- Carries two gears between an actuator's motor and its screw, and lets the driver turn the drive by hand when the battery is flat.
- Datum: front end of the front bush; mm along the shaft.
- Bronze bushes, bore 10, at 0 to 8 and 30.4 to 38.4.
- Between them two sintered gears, 10 and 12 long, bores 9.95, pressed on; the longer one drives the screw. They share a parallel key 3 × 3 × 16 and have keyways 1.4 deep.
- A 6 mm hexagon key enters from the rear. A closing plug reaches in to 47.
- Torque: 1.4 N m from the motor, 2 N m by hand.
- Greased, -40 to +85 °C; 20,000 a year.

One diameter does for everything. At 9.97 mm the shaft runs in the 10 mm bushes with 0.03 mm of play and presses into the 9.95 mm gears with 0.02. It can therefore be ground in a single pass without steps.

It is turned from C45 and hardened, because the socket and both journals wear. At 44 mm long it runs in both bushes and ends short of the plug.

The rear end has a broached hexagon socket, 6.1 mm across flats and 7 mm deep, with 2 mm of drilled room below it for the chips. About 1.5 mm of wall is left at the socket's corners.

The keyway is 1.8 mm deep and lies in the middle of the gear pair, so one key drives both. At 2 N m the key presses with 400 N on about 9 mm² of the longer gear's keyway, or 44 MPa.

The part in build123d (millimetres):

```python
"""Idler shaft, drawn rearward along Z from its front end at z = 0, which lies 0.5 mm behind the front end of the front bush.

WHEEL_Z and SHAFT_Z count from the seam of the actuator's housing, 19 mm behind that end of the bush.
"""

from math import radians, tan
from build123d import *

WHEEL_W = 10
IDLER_W = 12
WHEEL_Z = -10.8
SHAFT_D, SHAFT_Z, SHAFT_L, HEX_AF, HEX_DEEP = 10, -18.5, 44, 6.1, 7
IDLER_SHAFT = SHAFT_D - 0.03
IDLER_KEY = (3, 16, 1.8, 1.4)
IDLER_KEY_Z = WHEEL_Z + (WHEEL_W + IDLER_W) / 2
LOW = (Align.CENTER, Align.CENTER, Align.MIN)
CUT = Mode.SUBTRACT


def rounds(places, d, z0, z1, draft=0, mode=Mode.ADD):
    """Bosses or holes along Z: d across at z0, widening by draft toward z1."""
    ends = sorted([(z0, d / 2), (z1, d / 2 + abs(z1 - z0) * tan(radians(draft)))])
    with Locations(*[(p[0], p[1], ends[0][0]) for p in places]):
        if draft:
            Cone(ends[0][1], ends[1][1], abs(z1 - z0), align=LOW, mode=mode)
        else:
            Cylinder(d / 2, abs(z1 - z0), align=LOW, mode=mode)


def turned(*points, mode=Mode.ADD):
    """A body of revolution about Z from (diameter, z) points."""
    with BuildSketch(Plane.XZ, mode=Mode.PRIVATE) as half:
        Polygon(*[(d / 2, z) for d, z in points], align=None)
    revolve(half.sketch, Axis.Z, mode=mode)


def key_seat(d, z, width, length, sunk, deep):
    """A DIN 6885 keyway on +X of a shaft."""
    with BuildSketch(Plane.YZ.offset(d / 2 - sunk), mode=Mode.PRIVATE) as seat:
        with Locations((0, z)):
            SlotOverall(length, width, rotation=90)
    extrude(seat.sketch, width, mode=CUT)


with BuildPart() as shaft:  # the override socket takes a 6 mm hexagon key
    d = IDLER_SHAFT
    turned((0, 0), (d - 1, 0), (d, 0.5), (d, SHAFT_L - 0.5), (d - 1, SHAFT_L), (0, SHAFT_L))
    rounds([(0, 0)], HEX_AF, SHAFT_L, SHAFT_L - HEX_DEEP - 2, mode=CUT)
    with BuildSketch(Plane.XY.offset(SHAFT_L)):
        RegularPolygon(HEX_AF / 2, 6, major_radius=False)
    extrude(amount=-HEX_DEEP, mode=CUT)
    key_seat(SHAFT_D, IDLER_KEY_Z - SHAFT_Z, *IDLER_KEY)

result = shaft.part
```
